Two halves of a small air cylinder meet at a flat joint, which has to be sealed together with three air passages that cross it.

- Groove in the upper half: an oval ring, 42.4 x 32.4 mm outside, 1.6 mm wide and 1.8 mm deep.
- The lower half's flat land stands 0.1 mm from the groove's mouth. It begins at an oval of 40.3 x 30.3 mm, the edge of the bore's lead-in, so the inner 0.55 mm of the groove's width has no land opposite.
- Passages: 2 mm holes at (−18.5, −12), (18.5, −12) and (−18.5, 12) mm from the oval's centre. Each has a round seat, 5 mm across, that is as deep as the groove and runs into it, with a sharp corner on each side where their walls meet.
- Pressure: up to 6.5 bar, in the cylinder and in each passage independently.
- Air with traces of oil, 5 to 80 °C.
- It must stay in place while the halves are put together. The upper half is turned over for this, so that its groove faces up.
- 1,500 a year.

One piece has to seal four separate spaces, and O-rings would collide where the passage seats run into the oval. So this is a single moulded ring with an eye at each passage, in nitrile, which suits oily air and 80 °C.

The bead is 1 mm wide and 2.5 mm high. The closed joint leaves 1.8 + 0.1 = 1.9 mm, so it is squeezed by 0.6 mm, or 24%. Its section of 2.5 mm² fills 82% of the 3.04 mm² available, which leaves room for the rubber to spread.

The outline is 42.3 x 32.3 mm, 0.05 mm clear of the groove's outer wall, so the groove holds it in position during assembly. The inside is 40.3 x 30.3 mm, which puts the bead's full width on the lower half's land. Each eye is 4.7 mm outside and 2.7 mm inside, clear of the 2 mm hole. Radii of 0.1 mm blend the eyes' outside into the oval, and clear the six sharp corners between the seats and the groove by just under 0.05 mm. Radii of 0.3 mm would be too large: the corners would bite 0.17 mm into the rubber there. The height is the same all round and the sealing faces are flat, so the mould can part at half height, away from them.

The model, in FreeCAD:

```python
"""Gasket."""

import math
import FreeCAD as App
import Part
from FreeCAD import Vector


def pair(x, y):
    return [(-x, y), (x, y)]


BORE_L, BORE_W = 39.5, 29.5
ARC_X = (BORE_L - BORE_W) / 2  # the centres of its round ends
GASKET_W, GASKET_BEAD, GASKET_H, GASKET_R = 32.3, 1, 2.5, 0.1  # the radius clears the groove's sharp corners
EYE_D = 4.7
FEED_X = 18.5
FEED_Y = 12
FEED_AT = pair(FEED_X, -FEED_Y)
WAY_AT = FEED_AT + [(-FEED_X, FEED_Y)]  # passages across the joint


def oval(width):
    """An oval parallel to the bore, as high as the gasket."""
    r = width / 2
    a, b = Vector(-ARC_X, -r, 0), Vector(ARC_X, -r, 0)
    c, d = Vector(ARC_X, r, 0), Vector(-ARC_X, r, 0)
    outline = Part.Wire([
        Part.LineSegment(a, b).toShape(),
        Part.Arc(b, Vector(ARC_X + r, 0, 0), c).toShape(),
        Part.LineSegment(c, d).toShape(),
        Part.Arc(d, Vector(-ARC_X - r, 0, 0), a).toShape(),
    ])
    return Part.Face(outline).extrude(Vector(0, 0, GASKET_H))


eyes = []
for x, y in WAY_AT:
    eye = Part.makeCylinder(EYE_D / 2, GASKET_H, Vector(x, y, 0))
    # turn the seam inwards, where the oval swallows it
    eye.rotate(Vector(x, y, 0), Vector(0, 0, 1), math.degrees(math.atan2(-y, -x)))
    eyes.append(eye)

gasket = oval(GASKET_W).multiFuse(eyes).removeSplitter()

# the upright edges where the eyes meet the oval
corners = [e for e in gasket.Edges
           if isinstance(e.Curve, Part.Line) and abs(e.CenterOfMass.x) > ARC_X + 1]
gasket = gasket.makeFillet(GASKET_R, corners)

gasket = gasket.cut(oval(GASKET_W - 2 * GASKET_BEAD))
for x, y in WAY_AT:
    gasket = gasket.cut(Part.makeCylinder(EYE_D / 2 - GASKET_BEAD, GASKET_H, Vector(x, y, 0)))

result = gasket
Part.show(result)
```
